Two bearings at the ends of a screw have to be pressed toward each other, and set again in service. This part does it from outside, through an aluminium end plate.

- The plate has an M24 × 0.75 thread on the screw's axis.
- The bearing's face lies 3 mm inside the plate's outer face. Its outer ring is 22 mm outside and 17.8 mm inside.
- The inner ring, 12.2 mm across and level with the outer one, turns at up to 1,200 rpm and must not be touched.
- It sets a preload of about 150 N and takes 518 N of thrust.
- It may stand at most 1 mm out of the plate.
- Use is dry, at 5 to 40 °C, and 1,200 are wanted each year.

With only 3 mm between bearing and outer face, there is no room for a head or a lock nut. The part is a plain threaded disc, 3 mm thick, turned with a hexagon key. The 10.1 mm socket goes right through, so a 10 mm key gets 2.5 mm of engagement.

The inner face is recessed 0.5 mm over 18 mm diameter. The rim left around it meets the outer ring only, and the turning inner ring runs free.

After the 0.4 mm chamfers, 2.2 mm of thread carries the load: 518 / (π × 24 × 2.2) is about 3 MPa.

I turn it from free-cutting steel 11SMnPb30, with thread and bearing face in one chucking, so that the rim presses squarely. The socket is broached and the part blackened. Thread lock holds the setting.

The part in FreeCAD (millimetres):

```python
"""Bearing adjuster. A threaded plug, turned with a hexagon key; the rim of its top face bears on the bearing's outer ring."""

import math

import FreeCAD as App
import Part
from FreeCAD import Vector

PLATE_T = 10
LEAD_IN = 0.4  # chamfer at both ends of the thread
BEARING_W = 7
LIP_D, LIP_RELIEF = 18, 0.5  # recess that leaves a rim to bear on the outer ring only
ADJUSTER_D = 24
ADJUSTER_SOCKET = 10.1
ADJUSTER_T = PLATE_T - BEARING_W

adjuster = Part.makeCylinder(ADJUSTER_D / 2, ADJUSTER_T)
rims = [e for e in adjuster.Edges if isinstance(e.Curve, Part.Circle)]
adjuster = adjuster.makeChamfer(LEAD_IN, rims)

recess = Part.makeCylinder(LIP_D / 2, LIP_RELIEF, Vector(0, 0, ADJUSTER_T - LIP_RELIEF))
adjuster = adjuster.cut(recess)

corner_r = ADJUSTER_SOCKET / 2 / math.cos(math.radians(30))
corners = [
    Vector(corner_r * math.cos(math.radians(60 * i)), corner_r * math.sin(math.radians(60 * i)), 0)
    for i in range(6)
]
hexagon = Part.Face(Part.makePolygon(corners + corners[:1]))
adjuster = adjuster.cut(hexagon.extrude(Vector(0, 0, ADJUSTER_T)))

result = adjuster.removeSplitter()
Part.show(result)
```
